Design the sheet for one tooth of a servo motor's stator. Twelve teeth, each wound by machine before the ring is closed, make the stator; each tooth is a 24 mm high stack. The motor runs ten poles at up to 6000 rpm, 500 Hz, and gives 2.23 N m at peak.

All sizes are from the shaft axis. The rotor is 33.4 across and needs a 0.4 mm air gap. An aluminium frame bored to 56.00 goes over the closed ring at 180 °C, and must still grip at 110 °C. Each tooth takes 67 turns of wire, 0.44 over the enamel, with 0.2 mm film between coil and steel and two such films, one to each coil, between neighbouring coils. A moulded insulator at each end of the stack locates by a peg, 1.4 across at its root, on the tooth's centreline at radius 24.6. Neighbouring stacks must line up by themselves as the ring closes. With 60,000 motors a year, that is 720,000 stacks.

At 500 Hz a solid tooth would heat up, so the stack is 48 stamped sheets of 0.5 mm M400-50A, bonded by their varnish. Hole and outline are cut in one stroke.

The outer radius is 28.04 mm, 0.08 over the frame's bore on diameter. Between 20 and 110 °C the aluminium gives back about 0.055, so some grip remains. The bore radius of 17.1 gives the 0.4 mm air gap.

The tooth is 5.2 mm wide. Beside it, up to the middle of the slot, are about 18.9 mm² between shoe and yoke. The wire takes 67 × 0.44² = 13.0, and the films and clearances have the rest. The yoke is about 2.9 mm thick at the joints, more than half the tooth, as each side carries half its flux. The shoes leave a slot mouth of 1.5 mm.

A ridge of R0.5 on one edge enters a groove of R0.52 on the next stack and lines them up. A 1.5 mm hole takes the insulators' pegs.

CAD program (CadQuery, mm):

```python
"""Stator lamination."""

import math
import cadquery as cq

REGISTER_D = 56
SLOTS = 12
SHEET = 0.5
SHRINK_FIT = 0.08  # the frame goes on at 180 C; at 110 C 0.03 is left, which holds 45 N m
STATOR_R, BORE_R = (REGISTER_D + SHRINK_FIT) / 2, 17.1
TOOTH_W, YOKE_Y, NECK_Y, SHOE_ANGLE, SHOE_T, SLOT_R = 5.2, 24.3, 18.2, 12.5, 0.7, 0.4
RIDGE_AT, RIDGE_R, RIDGE_PLAY = 26.5, 0.5, 0.02
PEG_Y = 24.6
PEG_D = 1.5


def polar(radius, angle):
    return radius * math.cos(math.radians(angle)), radius * math.sin(math.radians(angle))


def shoe_corners():
    """Where a tooth's shoe meets the bore, and the outer corner of its tip."""
    return polar(BORE_R, 90 - SHOE_ANGLE), polar(BORE_R + SHOE_T, 90 - SHOE_ANGLE)


half = 180 / SLOTS
yoke = (YOKE_Y * math.tan(math.radians(half)), YOKE_Y)
side = [*shoe_corners(), (TOOTH_W / 2, NECK_Y), (TOOTH_W / 2, YOKE_Y), yoke, polar(STATOR_R, 90 - half)]
left = [(-x, y) for x, y in side]

tee = (
    cq.Workplane("XY")
    .polyline(side)
    .threePointArc((0, STATOR_R), left[-1])
    .polyline(left[::-1])
    .threePointArc((0, BORE_R), side[0])
    .close()
    .extrude(SHEET)
    .edges("|Z")
    .filter(lambda e: abs(abs(e.Center().x) - TOOTH_W / 2) < 0.01)
    .fillet(SLOT_R)
)

# the ridge lies in the next segment's groove
ridge = cq.Workplane("XY").moveTo(*polar(RIDGE_AT, 90 + half)).circle(RIDGE_R).extrude(SHEET)
groove = cq.Workplane("XY").moveTo(*polar(RIDGE_AT, 90 - half)).circle(RIDGE_R + RIDGE_PLAY).extrude(SHEET)
peg_hole = cq.Workplane("XY").moveTo(0, PEG_Y).circle(PEG_D / 2).extrude(SHEET)

result = tee.union(ridge).cut(groove).cut(peg_hole)
```
